The column of our extractor must slide along its base and be bolted down anywhere on the way. It runs on two parallel tracks, 430 mm apart, on a flat steel base plate of 500 x 680 mm. Each track is 670 mm long and made of two equal pieces butted end to end; you design that piece. We use 160 a year.

The column's foot lies flat on the tracks and is held by M12 bolts in bought T-slot nuts to DIN 508, size M12 x 14. Each nut has a 22 mm square body, 8 mm high. In service one bolt is pulled up with as much as 4 kN beyond its tightening.

Measured from a track's centreline, there are 35 mm to the plate's outer edge and 37.5 mm to a deck plate on the inner side. The piece is fixed to the base for good, and gets dust, oil and spray.

The nut decides the section: a T-slot to DIN 650 with a 14 mm neck and an undercut 23 mm wide and 9 mm high, 23 mm deep in all. I cut it into bright flat bar of 55 x 30 mm, sawn to 335 mm. Bright bar is straight and flat enough for the foot to slide on as it comes, so only the slot is milled. S235 welds to the base without trouble.

The bar leaves 14 mm of lip above the nut, 16 mm of wall on each side and a 7 mm floor. Under 4 kN the two lips shear over 2 x 14 x 22 mm, which is 6.5 MPa, so most of their strength is left for the bolt's tightening.

At 55 mm wide, the bar keeps 7.5 mm from the plate's edge and more from the deck, which leaves room for the welds. The slot runs out at both ends, so nuts pass from one piece to the next.

The part in FreeCAD (millimetres):

```python
"""Rail."""

import FreeCAD as App
import Part
from FreeCAD import Vector

RAIL = (55, 335, 30)
T_SLOT = (14, 23, 9, 23)  # DIN 650: neck, undercut's width and height, depth


def block(xs, ys, zs):
    return Part.makeBox(
        abs(xs[1] - xs[0]), abs(ys[1] - ys[0]), abs(zs[1] - zs[0]),
        Vector(min(xs), min(ys), min(zs)),
    )


def both(size, middle=0):
    return (middle - size / 2, middle + size / 2)


neck, wide, high, deep = T_SLOT
rail = block(both(RAIL[0]), both(RAIL[1]), (0, RAIL[2]))
rail = rail.cut(block(both(neck), both(RAIL[1]), (RAIL[2] - deep, RAIL[2])))
rail = rail.cut(block(both(wide), both(RAIL[1]), (RAIL[2] - deep, RAIL[2] - deep + high)))

result = rail.removeSplitter()
Part.show(result)
```
